Front wheels stand on a turning, floating top during alignment. Design the housing around the rolling parts, which lifts out by hand and stands loose on a flat runway between two bars 424 mm apart.

Its upper face is to be 30 mm above the runway; take that face's centre as datum. The octagonal top, 414 mm across, lies 5 mm above and floats 40 mm every way. It rolls on a ball ring with an outside diameter of 290 mm, whose cage reaches from 8 mm below the face to 2 mm above it. The hard track beneath is 412 x 330 mm, with its upper side at -11 mm. It is welded into your part and has its own supports, which take the wheel's 16 kN.

Two 10 mm pins lock the top at (±108, 185); with the top free, they park at (±180, 180). Wet floor; 600 a year.

Since the track has its own supports, this part only frames, locates and locks, and thin sheet is enough: 4 mm S235, laser-cut, folded on four sides and powder-coated.

It is 420 mm square, so it drops between the bars with 4 mm to spare. The two end flanges are 30 mm deep and stand on the runway; the 412 mm track fits between them. The side flanges are 20 mm deep. Notched corners let all four sides be folded without tearing.

The opening follows from the rolling. A ball ring moves half as far as the top it carries, so 40 mm of float moves it 20 mm each way. That needs 290 + 40 = 330 mm, and I cut 332 mm.

Four 11 mm holes take the pins, two for locking and two for parking. The locking holes keep 43 mm of sheet to the opening.

The part in CadQuery (millimetres):

```python
"""Turnplate base. The ball ring lies in its opening, and moves half as far as the top."""

import cadquery as cq

BEND_R = {4: 4, 5: 8, 6: 8}  # inside radius for each thickness
TURN_W = 420
TURN_H = 30
PAN_T = 4
TURN_PINS = (108, 185)
TURN_PARK = 180
TURN_BALL_R = 130
TURN_FLOAT = 40
CAGE_W = 30
BOTH = (-1, 1)


def folded(length, width, depth, t):
    """Sheet of thickness t, folded down along both sides to a channel that runs along x. Its top lies on z = 0."""
    outer = (
        cq.Workplane("XY", origin=(0, 0, -depth))
        .box(length, width, depth, centered=(True, True, False))
        .edges("|X and >Z")
        .fillet(BEND_R[t] + t)
    )
    inner = (
        cq.Workplane("XY", origin=(0, 0, -depth))
        .box(length, width - 2 * t, depth - t, centered=(True, True, False))
        .edges("|X and >Z")
        .fillet(BEND_R[t])
    )
    return outer.cut(inner)


def pan(length, width, t, side, end):
    """Its top lies on z = 0. side: depth of both side flanges; end: of both end flanges. The corners are notched."""
    notch = BEND_R[t] + t + 2
    sides = folded(length - 2 * notch, width, side, t)
    ends = folded(width - 2 * notch, length, end, t).rotate((0, 0, 0), (0, 0, 1), 90)
    return sides.union(ends)


CAGE_D = 2 * TURN_BALL_R + CAGE_W

openings = (
    cq.Workplane("XY")
    .circle((CAGE_D + TURN_FLOAT) / 2 + 1)
    .pushPoints([(s * TURN_PINS[0], TURN_PINS[1]) for s in BOTH] + [(s * TURN_PARK, TURN_PARK) for s in BOTH])
    .circle(5.5)
    .extrude(-PAN_T)
)

result = pan(TURN_W, TURN_W, PAN_T, 20, TURN_H).cut(openings)
```
